Required: the fixed plate against which a spring brake presses its friction disc. Take z = 0 on the plate's face toward the motor housing's lugs, and count angles counter-clockwise as seen from the disc. The lugs begin 3.8 mm behind the face that the disc touches.

- Friction disc: 73 mm across, pressed on with 372 N, with a drag of 4.3 N m; it needs bare, flat steel.
- Toothed hub, 58 mm across, turns inside the plate.
- Three M4 screws clamp the plate against spacers at radius 41 mm and 90°, 210° and 330°, with about 2.5 kN each.
- Three more M4 screws pass through at the same radius, at 30°, 150° and 270°.
- Two brake leads pass at 75°, outside radius 41 mm.
- An earth screw's head, 7 mm across, stands in the plate's plane at radius 42.5 mm and 125°.
- Surrounding bore 95 mm; 6,000 a year.

Everything here lies in one plane, so a die pierces and blanks the plate from DC01 sheet.

The lugs leave 3.8 mm. A thickness of 2.8 mm keeps 1 mm of air behind the plate. The clamped screws hold far more than the drag: 3 × 2.5 kN × 0.15 × 41 mm = 46 N m against 4.3 N m, so the plate needs no key.

The 60 mm bore clears the hub by 1 mm all round and leaves the disc a track from 60 to 73 mm. Six equal holes of 4.5 mm serve both sets of screws. The leads get a 5 mm notch and the earth screw a 9 mm one, 1 mm clear of its head; both are open to the rim, so the plate can be slipped past what stands there.

It is plated first and then ground on both faces, because the lining must run on bare steel.

The part in build123d (millimetres):

```python
"""Counter plate. z = 0 is the face toward the housing's lugs; the disc touches the face at z = 2.8. Angles run counter-clockwise as seen from the disc."""

from math import cos, radians, sin
from build123d import *

clear_of = {3: 3.4, 4: 4.5}
tie_r = 41
tie_angle = 30
earth_r = 42.5
earth_angle = 125
brake_d = 93
exit_angle = 75
exit_w = 5
exit_r = 41.5
counter_t = 2.8
counter_id = 60
earth_notch = 9


def polar(r, angle):
    return r * cos(radians(angle)), r * sin(radians(angle))


def lobes(plane, r, angles, d, to_r):
    """Round-ended slots, d wide, whose end arcs are centred at radii r and to_r."""
    with BuildSketch(plane) as sketch:
        for angle in angles:
            with Locations(polar((r + to_r) / 2, angle)):
                SlotCenterToCenter(abs(to_r - r), d, rotation=angle)
    return sketch.sketch


def counter_sheet():
    with BuildSketch() as sheet:
        Circle(brake_d / 2)
        add(lobes(Plane.XY, exit_r + 1.5, [exit_angle], exit_w, brake_d / 2), mode=Mode.SUBTRACT)
        add(lobes(Plane.XY, earth_r, [earth_angle], earth_notch, brake_d / 2), mode=Mode.SUBTRACT)
        Circle(counter_id / 2, mode=Mode.SUBTRACT)
        with PolarLocations(tie_r, 6, tie_angle):
            Circle(clear_of[4] / 2, mode=Mode.SUBTRACT)
    return sheet.sketch


with BuildPart() as plate:
    extrude(counter_sheet(), counter_t)

result = plate.part
```
